The facer and the heating plate of a pipe welder are stored hanging by the hooks that also fit their carriage's 60 mm guide rods, and this rest carries the upper left hook of each. From its front end, it bridges 273.25 mm between two frames and crosses a third at 164.25 to 196 mm, whose height is set to suit; the facer's hook lies at 38 to 118 mm and the plate's at 222 to 248 mm, between guides fixed to the rest. The plate is hung up hot, at up to 230 °C. Both hooks have a seat radius of 30.5 mm, and the facer weighs about 106 kg; a 12 mm switch roller beside its hook, with its tip 26.5 mm from the seat's centre and 14 degrees above level on the right, must feel a guide rod but not the rest, in a stand built 200 times a year for outdoor use.

The switch decides the diameter. A 60 mm tube would press its roller just as a guide rod does, and the facer could start in its stand. On a 47.6 mm tube the hook hangs 6.2 mm lower than on a rod, and the roller stays 1.7 mm clear.

With a 3 mm wall the tube is far stronger than it needs to be. The facer's whole 1040 N at the middle of the 164 mm span gives 1040 x 164 / 4 = 43 N m, which is 10 MPa on a section modulus of 4,400 mm³.

It is one length of S235, sawn square to 273.25 mm. Lying across the third frame, it serves both tools and gets a support between them. The ends are welded shut against the outer frames, so a 4 mm breather goes in at mid-length, on the underside where rain doesn't enter. The guides are welded on first, and the rest is powder coated with the stand. Ordinary powder doesn't last at the plate's 230 °C, so the plate's guides and the tube between them are masked, and get a silicone paint made for 400 °C instead.

CAD program (build123d, mm):

```python
"""Upper rest, along z from its front end; +y faces down in the stand."""

from build123d import *

TUBE_W = 50.8
TUBE_T = 31.75
BOX_FRAME_Y = 260
REAR_FRAME_Y = 565
REST_D, REST_WALL = 47.625, 3
BREATHER_D = 4
UP = (Align.CENTER, Align.CENTER, Align.MIN)


def ring(bore, outside, height):
    with BuildPart() as body:
        Cylinder(outside / 2, height, align=UP)
        Hole(bore / 2)
    return body.part


tube = ring(REST_D - 2 * REST_WALL, REST_D, REAR_FRAME_Y - BOX_FRAME_Y - TUBE_T)

with BuildPart() as rail:
    add(tube)
    with Locations(Pos(0, 0, tube.bounding_box().center().Z) * Rot(-90, 0, 0)):
        Cylinder(BREATHER_D / 2, TUBE_W, align=UP, mode=Mode.SUBTRACT)

result = rail.part
```
